A Wi-Fi video module inside a small drone makes 0.7 W, and in still air at 35 °C it should stay below 80 °C. This part helps it to shed that heat. The module's board is 17 x 25 mm; its flat metal can is 15 mm wide and 13 mm long. Measured from the can's front edge, the space above is free for 30 mm to the rear, 17 mm wide and 2 mm high. A ribbon socket ahead of the can must stay free. The only load is the part's own weight in flight and in knocks. 100,000 drones a year take one each.

The module alone has about 8.5 cm² of surface. At 15 W/m²K, 0.7 W would heat it by 55 K, which is too much. A plate that reaches out behind the can brings the total to about 12 cm² and the rise to 39 K, still to be tested.

The plate is 16 x 25 mm. It starts 2.5 mm behind the can's front edge, clear of the ribbon socket, and overhangs the rear by 14.5 mm.

Aluminium 0.3 mm thick is enough. The overhang sheds about 0.27 W, and carrying that along the plate costs under 2 K. The part is blanked in one stroke from strip that already has a heat-conducting adhesive, so it needs no bends, holes or clips. The corners have a 1 mm radius.

The part in build123d (millimetres):

```python
"""Heat spreader. On the video module's can. With it, 12 square centimetres shed the module's 0.7 W at a rise of 40 K in still air.
The origin is the middle of the adhesive face, 15 mm behind the can's front edge; +y points to the rear and +z away from the can."""

from build123d import *

SPREADER_W = 16
SPREADER_L = 25
SPREADER_T = 0.3
PAD_R = 1


def outline(corners):
    """A face through (u, v) or (u, v, radius) corners."""
    with BuildSketch() as s:
        with BuildLine():
            Polyline(*[c[:2] for c in corners], close=True)
        make_face()
        for u, v, r in (c for c in corners if len(c) > 2 and c[2]):
            fillet(s.vertices().sort_by_distance((u, v, 0))[0], r)
    face = s.sketch.face()
    return face if face.normal_at().Z > 0 else -face


def rounded(w, l, r):
    return [(x * w / 2, y * l / 2, r) for x, y in ((1, 1), (-1, 1), (-1, -1), (1, -1))]


corners = rounded(SPREADER_W, SPREADER_L, PAD_R)
thickness = SPREADER_T
holes = ()

with BuildPart() as p:
    with BuildSketch():
        add(outline(corners))
        for x, y, d in holes:
            with Locations((x, y)):
                Circle(d / 2, mode=Mode.SUBTRACT)
    extrude(amount=thickness)

result = p.part
```
